Three battery packs feed a drone's power board in parallel. One of these parts gathers the three leads of one pole. 120 are needed a year, two for each aircraft.

- Current: 175 A in hover, 540 A for seconds, a third from each lead.
- It stands on a bare copper pad of a 2 mm board, which may be drilled anywhere under it.
- Each lead is 8.5 mm thick and ends in an M5 ring lug 2 mm thick. The lug's sleeved barrel is 9.5 mm across and starts 0.2 mm above the lug's seat.
- All three leads arrive from the same side, one above another, over a fuse 18.7 mm high.
- An insulating guard leaves a channel 14.9 mm wide. Length is limited to 48 mm, and a lid lies 51 mm above the board.
- Vibration. The leads come off for service.

Three thick leads have to arrive in one narrow lane, so the bar is a stair: three treads 14 mm long, at 18, 28 and 38 mm. A rise of 10 mm lets each 9.5 mm barrel lie over the one below. The lowest tread is just high enough to bring its lead over the fuse, and the top barrel ends at 47.7 mm, under the lid.

C360 brass mills and taps cleanly from flat bar, and tin keeps its contact faces sound. The foot is 42 x 12 mm, so 540 A crosses it at about 1.1 A/mm².

Each tread has an M5 thread 9.5 mm deep. Two M4 threads in the foot take screws from under the board. One lies 7 mm from the middle, beside the lowest tread's hole, because the two drillings end to end would need more than its 18 mm.

The model, in build123d:

```python
"""Power terminal. A bus bar, screwed down on its pad through the board; the screws are live, and their heads bear on bare pads of the same pole. Each step takes the lug of one pack's lead."""

from math import radians, tan
from build123d import *

TAP_DRILL = {2.5: 2.05, 3: 2.5, 4: 3.3, 5: 4.2, 6: 5.0, 8: 6.8}
PITCH = {2.5: 0.45, 3: 0.5, 4: 0.7, 5: 0.8, 6: 1.0, 8: 1.25}
TERMINAL_W = 12
TERMINAL_TREAD = 14
TERMINAL_THREAD = 9.5
TERMINAL_SCREW_X = (-14, 7)
TERMINAL_STEPS = [(TERMINAL_TREAD, 18), (0, 28), (-TERMINAL_TREAD, 38)]
LOW = (Align.CENTER, Align.CENTER, Align.MIN)
HIGH = (Align.CENTER, Align.CENTER, Align.MAX)


def facing(point, way):
    """A place at the point, with its z along way."""
    return Plane(point, z_dir=way).location


def bore(places, d, depth):
    """Flat-bottomed holes in the piece in hand, sunk along -z of each place."""
    with Locations(*places):
        Cylinder(d / 2, depth, align=HIGH, mode=Mode.SUBTRACT)


def drilled_depth(size, thread):
    return thread + 3 * PITCH[size]


def tapped(places, size, thread):
    """Blind threads, each with the end of its tapping drill."""
    r, depth = TAP_DRILL[size] / 2, drilled_depth(size, thread)
    bore(places, size, thread)
    bore(places, 2 * r, depth)
    with Locations(*[place * Pos(0, 0, -depth) for place in places]):
        Cone(0, r, r * tan(radians(20)), align=HIGH, mode=Mode.SUBTRACT)


TERMINAL_TOPS = [Pos(x, 0, z) for x, z in TERMINAL_STEPS]
TERMINAL_THREADS = [facing((x, 0, 0), (0, 0, -1)) for x in TERMINAL_SCREW_X]

with BuildPart() as terminal:
    for x, z in TERMINAL_STEPS:
        with Locations((x, 0)):
            Box(TERMINAL_TREAD, TERMINAL_W, z, align=LOW)
    tapped(TERMINAL_TOPS, 5, TERMINAL_THREAD)
    tapped(TERMINAL_THREADS, 4, TERMINAL_THREAD)

result = terminal.part
```
